- An idler gear in a robot's wrist turns on this fixed pin.
- Wall: aluminium, 22 mm thick, with a reamed 12 mm hole right through. Its outer face is the datum.
- Bearing: 15 × 32 × 9 mm ball bearing inside the gear. Its inner ring must sit from 3.5 to 12.5 mm off the wall, which puts the gear in line with its neighbours.
- A 19 mm washer and an M5 screw clamp the inner ring from the free end.
- Load: two meshes push the same way with 607 N each, 1,214 N in all, at the middle of the bearing. It reverses.
- 400 a year, running in grease.

The pin has three steps. The foot is 12.02 mm, for a light press into the wall, and 18 mm long. A 19 mm collar, 3.5 mm thick, seats on the wall and sets the bearing's distance. The journal is 14.99 mm, so that the bearing slides on. At 8.8 mm it ends 0.2 mm short of the ring, so the washer clamps the ring and not the pin.

Journal and foot each have an undercut next to the collar, 2 mm wide and 0.2 mm deep. In a plain corner the grinding wheel leaves a radius, which can ride on the hole's edge and hold the collar off the wall. The undercuts are turned with a nose radius of 0.2 mm at most, since a larger one would reach past the foot and meet the hole's edge itself.

The weak place is the far end of the foot's undercut, because the foot is only 11.62 mm there and the M5 thread's drill hole runs down to there. The load acts 8 mm off the wall, so 10 mm from this place: 1,214 N × 10 mm / 151 mm³ = 80 MPa. That is low for 42CrMo4, even when it reverses.

It is turned and parted from bar and tapped. Journal and foot are then ground, as both are fits.

The model, in build123d:

```python
"""Idler pin, along z. The wall's outer face is at z = -136; the foot points toward +z, the free end toward -z."""

import math
from typing import NamedTuple
from build123d import *

X, Y, Z = Vector(1, 0, 0), Vector(0, 1, 0), Vector(0, 0, 1)
PITCH = {3: 0.5, 4: 0.7, 5: 0.8, 6: 1, 8: 1.25, 10: 1.5, 12: 1.75, 16: 2, 20: 2.5}
CLEARANCE = {3: 3.4, 4: 4.5, 5: 5.5, 6: 6.6, 8: 9, 10: 11, 12: 13.5, 16: 17.5, 20: 22}
EDGE = 0.5
WIDE_SHOULDER = 6  # a hole in a floor wider than this is only drilled
SNUG = 0.02
SLIDE, DRAW = 0.01, 0.2  # play of a ground slide fit; what a shaft ends short of the parts that its screws clamp


class Holes(NamedTuple):
    """Like holes. Each place is a mouth, with z out of the metal."""
    places: list
    d: float
    depth: float
    kind: str = "drill"  # drill, tap or ream
    blind: bool = False
    sink: tuple = ()  # counterbore: diameter, depth


class Round(NamedTuple):
    """A turned piece along z from start: (diameter, z at which it ends), outside and inside."""
    outside: tuple
    inside: tuple = ()
    start: float = 0


class Gear(NamedTuple):
    """A spur gear: teeth from z = 0 to width, then a hub to length. inside: the steps of a bore that isn't plain."""
    module: float
    teeth: int
    width: float
    bore: float
    hub: float
    length: float
    inside: tuple = ()


class Reducer(NamedTuple):
    """Diameters and bolt rings (circle, count, thread) of a cycloidal reducer."""
    output: float
    body: float
    flange: float
    pilot: float
    length: float
    case_bolts: tuple
    output_bolts: tuple


def at(point, z=Z, x=None):
    return Location(Plane(point, x_dir=x or (Y if abs(z.X) > 0.5 else X), z_dir=z))


def ring(place, circle, count, start=0):
    return [place * Rot(0, 0, start + 360 * k / count) * Pos(circle / 2, 0, 0) for k in range(count)]


def bolt_ring(place, bolts):
    return ring(place, bolts[0], bolts[1], 180 / bolts[1])


def tapped(places, m, depth, blind=True):
    return Holes(places, m, depth, "tap", blind)


def reamed(places, d, depth, blind=True):
    return Holes(places, d, depth, "ream", blind)


FLIP = Rot(180, 0, 0)
J4_REDUCER = Reducer(130, 148, 184, 92, 52, (166, 12, 8), (104, 8, 10))
J5_REDUCER = Reducer(120, 144, 184, 120, 39, (164, 12, 8), (100, 12, 8))
WRIST_BEARING = (15, 32, 9)
CIRCLIP_DEPTH = 4
WASHER = (10.5, 20, 2)
SPINDLE = WRIST_BEARING[0]
WRIST_GEAR = Gear(2, 29, 14, SPINDLE, 0, 14)
IDLER_GEAR = WRIST_GEAR._replace(bore=WRIST_BEARING[1], inside=((WRIST_BEARING[1] - SNUG, (WRIST_GEAR.width + WRIST_BEARING[2]) / 2), (27, WRIST_GEAR.width)))
SHAFT_SHOULDER = 19
GEAR_GAP = 5
WRIST_FAR = -62
TILT_BODY = 184
TILT_FACE = -150
LAY_DROP = 2 * WRIST_GEAR.module * WRIST_GEAR.teeth
CHEEK_INNER = WRIST_FAR - J4_REDUCER.length
CHEEK_FLOOR = -136
CHEEK_OUTER = -160
COVER_SCREWS = [(side * x, y) for x, y in ((57, 57), (72, -30), (52, -100), (24, -154)) for side in (-1, 1)]
COVER_CLIP = (-48, -74)
TILT_GREASE = [Pos(0, y, 0) * Rot(0, 150, 0) * at((TILT_BODY / 2, 0, 0), X) for y in (-120, -84)]
ACCESS = [Pos(0, -LAY_DROP, TILT_BODY / 2)]
PIPE_DROP = 102
PIPE_REACH = 86
PIPE_PORT = 25
PIPE_TURN = 18
PIPE_PLACE = Pos(0, -PIPE_DROP, 0) * Rot(0, PIPE_TURN, 0)
LINE_PORT, PIPE_MOUTH = (PIPE_PLACE * at((x, 0, 0), X) for x in (TILT_BODY / 2, PIPE_REACH))
CHEEK_GRIP, CHEEK_BACK = 10, Pos(0, 0, CHEEK_OUTER) * FLIP
TILT_HOLES = dict(
    output=Holes(bolt_ring(CHEEK_BACK, J4_REDUCER.output_bolts), CLEARANCE[10], CHEEK_INNER - CHEEK_OUTER, sink=(WASHER[1] + 2, CHEEK_INNER - CHEEK_OUTER - CHEEK_GRIP)),
    dowels=reamed(ring(CHEEK_BACK, J4_REDUCER.output_bolts[0], 2), 10, CHEEK_INNER - CHEEK_OUTER, False),
    idler=reamed([Pos(0, -LAY_DROP / 2, CHEEK_FLOOR) * FLIP], 12, CHEEK_INNER - CHEEK_FLOOR, False),
    cover=tapped([Pos(x, y, CHEEK_OUTER) * FLIP for x, y in COVER_SCREWS], 5, 13),
    clip=Holes([Pos(*COVER_CLIP, CHEEK_OUTER) * FLIP], 8, 4, blind=True),
    reducer=tapped(bolt_ring(at((0, TILT_FACE, 0), -Y), J5_REDUCER.case_bolts), 8, 19),
    grease=tapped(TILT_GREASE, 6, 8),
    grease_way=Holes(TILT_GREASE, 5, 42),
    access=tapped(ACCESS, 12, 17),
    access_way=Holes(ACCESS, 10.3, 42),
    lines=Holes([LINE_PORT], PIPE_PORT, 42))
GEAR_BACK = CHEEK_FLOOR + CIRCLIP_DEPTH - GEAR_GAP - WRIST_GEAR.length
IDLER_SEAT = GEAR_BACK + IDLER_GEAR.inside[0][1]
UNDERCUT, UNDERCUT_DEPTH = 2, 0.2  # width and depth, on both sides of the collar, for the grinding wheel; nose radius 0.2 at most
IDLER_PIN = Round(((SPINDLE - SLIDE, IDLER_SEAT - UNDERCUT), (SPINDLE - SLIDE - 2 * UNDERCUT_DEPTH, IDLER_SEAT), (SHAFT_SHOULDER, CHEEK_FLOOR),
                   (TILT_HOLES["idler"].d + SNUG - 2 * UNDERCUT_DEPTH, CHEEK_FLOOR + UNDERCUT), (TILT_HOLES["idler"].d + SNUG, CHEEK_FLOOR + 18)), (), IDLER_SEAT - WRIST_BEARING[2] + DRAW)
IDLER_THREAD = tapped([Pos(0, 0, IDLER_PIN.start) * FLIP], 5, 12)


def spun(points, blend=0):
    """A solid of revolution about z from (radius, z) points; blend rounds the gentle kinks of its outline."""
    with BuildPart(mode=Mode.PRIVATE) as solid:
        with BuildSketch(Plane.XZ) as outline:
            Polygon(*points, align=None)
            if blend:
                turn = lambda a, b, c: (Vector(b) - Vector(a)).get_angle(Vector(c) - Vector(b))
                kinks = [Vector(b) for a, b, c in zip(points, points[1:], points[2:]) if 1 < turn(a, b, c) < 60]
                fillet([v for v in outline.vertices() if any((Vector(v) - k).length < 0.01 for k in kinks)], blend)
        revolve(axis=Axis.Z)
    return solid.part


def steps_outline(steps, start, side):
    """(radius, z) points of turned steps, with a chamfer on each outer corner. side: 1 outside, -1 in a bore."""
    points, z = [], start
    for k, (d, end) in enumerate(steps):
        r = d / 2
        proud = lambda other: not 0 <= other < len(steps) or 2 * EDGE < side * (d - steps[other][0]) <= (math.inf if side > 0 else 2 * WIDE_SHOULDER)
        points += [(r - side * EDGE, z), (r, z + EDGE)] if d and proud(k - 1) else [(r, z)]
        points += [(r, end - EDGE), (r - side * EDGE, end)] if d and proud(k + 1) else [(r, end)]
        z = end
    return points


def outlines(piece):
    """The outer and the inner outline of a turned piece, both rising in z."""
    end, inside = piece.outside[-1][1], piece.inside
    if not inside or inside[-1][1] < end:
        inside = (*inside, (0, end))
    return steps_outline(piece.outside, piece.start, 1), steps_outline(inside, piece.start, -1)


def turned(piece):
    outside, inside = outlines(piece)
    return spun(outside + inside[::-1])


def drilled_depth(holes):
    """How deep the drill's full diameter goes."""
    return holes.depth + holes.blind * {"drill": 0, "ream": 2, "tap": 2.5 * PITCH.get(holes.d, 0)}[holes.kind]


def each(table):
    return list(table.values()) if isinstance(table, dict) else table if isinstance(table, list) else [table]


def drill(*tables):
    """Cuts holes into the piece being built. Threads stand at their major diameter."""
    cutters = []
    for holes in (h for table in tables for h in each(table)):
        r = holes.d / 2
        points = [(0, 1), (holes.sink[0] / 2, 1), (holes.sink[0] / 2, -holes.sink[1]), (r, -holes.sink[1])] if holes.sink else [(0, 0.2), (r, 0.2)]
        if holes.blind:
            core, floor = (r - PITCH[holes.d] / 2 if holes.kind == "tap" else r - 0.04), drilled_depth(holes)
            points += [(r, -holes.depth), (core, -holes.depth), (core, -floor), (0, -floor - 0.6 * core)]
        else:
            points += [(r, -holes.depth - 0.2), (0, -holes.depth - 0.2)]
        cutter = spun(points)
        cutters += [place * cutter for place in holes.places]
    add(cutters, mode=Mode.SUBTRACT)


def lathe_piece(piece, *holes):
    with BuildPart() as part:
        add(turned(piece))
        if holes:
            drill(*holes)
    return part.part


result = lathe_piece(IDLER_PIN, IDLER_THREAD)
```
